Design the cover for the robot side of a hub motor; it carries the inner bearing and keeps floor water out. Measured from its joint with the wheel shell, positive into the motor, a 6003 bearing (17 x 35 x 10 mm) lies at -3 to 7, a shaft seal (17 x 30 x 7) at -11 to -4, and an encoder ring (54 outside, 44.1 bore, 5 long) ends at 7; the shell offers a 112.1 mm bore and six M3 threads on a 118 mm circle in a 128 mm rim. Windings begin at 3, between 71 and 96 mm across, a suspension spring stands at -14, magnets pass the stator at 0.6 mm, and the bearing takes 120 N; 1,000 a year.

The small magnet gap decides how this is made: spigot, bearing seat and flange are turned in one chucking, from a slug of 6061-T6. The spigot is 112.06 mm in the shell's 112.1 and only 2 mm deep, so it stays 1 mm off the windings.

The bearing's seat is 34.98 mm, pressed, because the outer ring turns. Its boss is 44 mm outside, which leaves a 4.5 mm wall, and the encoder ring is glued on it, level with the boss's end. Between bearing and seal stands a shoulder 1 mm thick, with an opening of 27 mm, so that each is pressed in from its own side against a stop.

The flange is 4 mm thick, with six 3.4 mm holes. On the robot side only the 42 mm seal boss projects. It ends at -11, and 3 mm remain to the spring.

CAD program (CadQuery, mm):

```python
"""Wheel cover, about the wheel's axis. Its joint with the wheel shell lies at z = 13, and z points into the motor."""

import math
import cadquery as cq

CLEAR = {3: 3.4, 4: 4.5, 5: 5.5, 6: 6.6, 8: 9}  # clearance holes
SEAL_D, SEAL_Z, SEAL_W = 30, 2, 7
INNER_BEARING, INNER_Z = (17, 35, 10, 22.8), 10  # 6003 C3: bore, outside, width, inner ring
MAGNET_D = 112
RIM_FLANGE = 128
SHELL_Z = 13
HUB_BOSS_D = 42
COVER_T = 4
COVER_PILOT = 2
COVER_BOSS = 44
COVER_PCD = 118
COVER_SCREWS = 6
BOND = 0.1
RING_GRIP = 0.02


def turned(*points):
    """A half section about z, from (diameter, z) or (diameter, z, chamfer)."""
    corners, cut = [cq.Vector(p[0] / 2, p[1]) for p in points], []
    for k, (corner, point) in enumerate(zip(corners, points)):
        if len(point) > 2:
            cut += [corner + (other - corner).normalized() * point[2] for other in (corners[k - 1], corners[(k + 1) % len(points)])]
        else:
            cut.append(corner)
    return cq.Workplane("XZ").polyline([(p.x, p.y) for p in cut]).close()


COVER_HOLES = [(COVER_PCD / 2 * math.cos(a), COVER_PCD / 2 * math.sin(a)) for a in (math.tau * k / COVER_SCREWS for k in range(COVER_SCREWS))]

pilot, bore, face, top = MAGNET_D + BOND - 0.04, INNER_BEARING[1] - RING_GRIP, SHELL_Z - COVER_T, INNER_Z + INNER_BEARING[2]
cover = (
    turned((SEAL_D, SEAL_Z, 0.5), (HUB_BOSS_D, SEAL_Z, 1), (HUB_BOSS_D, face), (RIM_FLANGE, face, 0.5), (RIM_FLANGE, SHELL_Z), (pilot, SHELL_Z),
           (pilot, SHELL_Z + COVER_PILOT, 0.5), (COVER_BOSS, SHELL_Z + COVER_PILOT), (COVER_BOSS, top, 0.5), (bore, top, 0.5), (bore, INNER_Z),
           (SEAL_D - 3, INNER_Z), (SEAL_D - 3, SEAL_Z + SEAL_W), (SEAL_D, SEAL_Z + SEAL_W))
    .revolve(360, (0, 0, 0), (0, 1, 0))
    .copyWorkplane(cq.Workplane("XY", origin=(0, 0, SHELL_Z)))
    .pushPoints(COVER_HOLES)
    .hole(CLEAR[3])
)

result = cover
```
